The last pinion of a servo turns on a fixed, ground 2.49 mm pin in grease and drives the output wheel with 0.77 N m at stall. From the shim that it stands on, the output wheel's teeth reach from 0.2 to 6.2 mm: 42 teeth of module 0.6 and 20°, shifted by -0.1, at 16.7 mm centres, for a ratio of 3.23:1. The pinion also carries the wheel that drives it, 3.5 mm thick with a 6 mm bore, which must clear the output wheel by 0.3 mm; a bush ends the room at 10.2 mm, and the yearly need is 15,000.

The ratio gives 13 teeth. A shift of +0.45 keeps them free of undercut and, with the wheel's -0.1, opens the centres to 16.7 mm. At stall they carry 0.77 N m / 3.9 mm = 197 N. Over 6 mm of common face, with a form factor of about 2.5, that bends them to 197 × 2.5 / (6 × 0.6) = 137 MPa, so the pinion is 42CrMo4, turned and hobbed from quenched and tempered bar.

The teeth are 6.5 mm long. They cover the output wheel's whole face, and their upper end is the shoulder that holds the driving wheel 0.3 mm above it. From there a knurled spigot, 6.03 mm across and 3.5 mm long, takes that wheel's bore. The whole is 10 mm long and leaves 0.2 mm of end play.

A reamed 2.5 mm bore runs right through. It gives 0.01 mm of play on the pin, but only if the reamer goes through once more after the driving wheel is pressed on: the spigot's 0.03 mm of grip can close the bore by about 0.01 mm, and the pinion would then bind.

The part in CadQuery (millimetres):

```python
"""Third pinion."""

import math
import cadquery as cq

LEAD = 0.3  # lead-in chamfers
PRESSURE_ANGLE = 20
MOST_TIP_SHIFT = 0.45  # tips are turned no higher, so that they keep their land
THIRD_PINION = (0.6, 13, 0.45, 0.02)
THIRD_FACE = 3.5
OUTPUT_FACE = 6
PIN_BORE = 2.5
THIRD_PINION_FACE = OUTPUT_FACE + 0.5
THIRD_SPIGOT_D = 6
GEAR_GRIP = 0.03
GEAR_CHAMFER = 0.15


def tan(degrees):
    return math.tan(math.radians(degrees))


def turned(*corners):
    """A half section through (diameter, height) corners, revolved about z."""
    return (
        cq.Workplane("XZ")
        .polyline([(d / 2, z) for d, z in corners])
        .close()
        .revolve(360, (0, 0, 0), (0, 1, 0))
    )


def tip_d(gear):
    module, count, shift, _ = gear
    return module * (count + 2 + 2 * min(shift, MOST_TIP_SHIFT))


def tooth_gaps(gear, face):
    """The gaps of an involute spur gear that has a tooth on +x."""
    module, count, shift, backlash = gear
    pitch = module * count / 2
    base = pitch * math.cos(math.radians(PRESSURE_ANGLE))
    root, past_tip = pitch - module * (1.25 - shift), tip_d(gear) / 2 + 0.1 * module

    def involute(r):
        angle = math.acos(min(base / r, 1))
        return math.tan(angle) - angle

    def point(r, side):
        half_tooth = (module * (math.pi / 2 + 2 * shift * tan(PRESSURE_ANGLE)) - backlash) / (2 * pitch) + involute(pitch) - involute(r)
        angle = side * (math.pi / count - half_tooth)
        return r * math.cos(angle), r * math.sin(angle)

    flank = [base + (past_tip - base) * (k / 4) ** 1.5 for k in range(5)]
    gap = (
        cq.Workplane("XY")
        .moveTo(*point(root, -1))
        .lineTo(*point(base, -1))
        .spline([point(r, -1) for r in flank[1:]], includeCurrent=True)
        .threePointArc((past_tip, 0), point(past_tip, 1))
        .spline([point(r, 1) for r in reversed(flank[:-1])], includeCurrent=True)
        .lineTo(*point(root, 1))
        .threePointArc((root, 0), point(root, -1))
        .close()
        .extrude(face)
        .val()
    )
    return (
        cq.Workplane("XY")
        .polarArray(0, 180 / count, 360, count)
        .eachpoint(lambda loc: gap.moved(loc))
    )


gear = THIRD_PINION
face = THIRD_PINION_FACE
spigot_d = THIRD_SPIGOT_D
spigot_l = THIRD_FACE

tip, c, d, top = tip_d(gear), GEAR_CHAMFER, spigot_d + GEAR_GRIP, face + spigot_l
result = turned(
    (PIN_BORE + 2 * c, 0), (tip - 2 * c, 0), (tip, c), (tip, face), (d, face), (d, top - LEAD), (d - LEAD, top),
    (PIN_BORE + 2 * c, top), (PIN_BORE, top - c), (PIN_BORE, c),
).cut(tooth_gaps(gear, face))
```
